Two steel side bars carry a prosthetic leg's load into a beech ankle block that stands between them. Design the upper of the two cross members that pass this load on.

From the limb's middle plane, the backs of the bars lie 34.4 mm out on each side, leaning 3.5 degrees. The bars are 4 mm thick and may be recessed up to 2 mm from behind. An M5 x 16 countersunk screw comes through each bar, square to the middle plane. The block can be bored to suit, but an upright M10 bolt runs through it, with its axis 12 mm behind yours.

Worst load: 120 Nm over two members 41 mm apart, so 2.9 kN fore and aft, half at each end. The screws should not take shear. Sweat gets in, and the wood swells and shrinks. Quantity: 300 a year.

The bolt limits the diameter: its edge is 7 mm from this axis, so anything of 14 mm or more would touch. A 12 mm bar leaves 1 mm and is a stock size. Over 68 mm of beech it bears with 2.9 kN / (12 x 68) = 3.6 MPa.

To keep shear off the screws, the ends enter the bars' backs by 1.5 mm, which makes the piece 71.9 mm long. Chamfers of 0.4 mm lead the ends in, and each then bears on steel with about 1.45 kN / (12 x 1.1) = 110 MPa.

A 4.2 mm hole runs right through and is tapped M5 for 16 mm from each end. The screws enter by 13.5 mm, so they clamp the bars before they run out of thread.

Stainless 303 stands the sweat and cuts easily. Drawn bar needs no turning outside, only cutting to length, chamfering, drilling and tapping.

The model, in build123d:

```python
"""Upper sleeve, drawn upright about its own middle. In the limb it lies across, with that middle on the limb's middle plane."""

import math
from build123d import *

BAR_Y = 55
LOWER_BEND_Z, LOWER_SLOPE = 488, 3.5
SCREW_Z = (111, 152)
SCREW_D = 5
SCREW_PITCH = 0.8
SLEEVE_D = 12
SLEEVE_THREAD_L = 16
SLEEVE_SEAT = 1.5
LEAD_IN = 0.4


def lower_y(z):
    """From the limb's middle plane to the back of a side bar, at height z on the limb."""
    return BAR_Y - (LOWER_BEND_Z - z) * math.tan(math.radians(LOWER_SLOPE))


def punch(places, d, depth=16):
    with Locations(*places):
        Cylinder(d / 2, depth, rotation=(0, 0, 40), mode=Mode.SUBTRACT)


def turned(profile):
    """The face inside the outline [(radius, z)], to be revolved about z."""
    with BuildSketch(Plane.XZ) as half:
        Polygon(*profile, align=None)
    return half.sketch


def sleeve_length(z):
    return 2 * (lower_y(z) + SLEEVE_SEAT)


def sleeve_profile(z):
    r, end = SLEEVE_D / 2, sleeve_length(z) / 2
    return [(r - LEAD_IN, end), (r, end - LEAD_IN), (r, LEAD_IN - end), (r - LEAD_IN, -end)]


z = SCREW_Z[1]

end = sleeve_length(z) / 2
with BuildPart() as sleeve:
    revolve(turned([(0, end), *sleeve_profile(z), (0, -end)]), Axis.Z)
    punch([Pos(0, 0)], SCREW_D - SCREW_PITCH, 3 * end)
    punch([Pos(0, 0, way * end) for way in (-1, 1)], SCREW_D, 2 * SLEEVE_THREAD_L)

result = sleeve.part
```
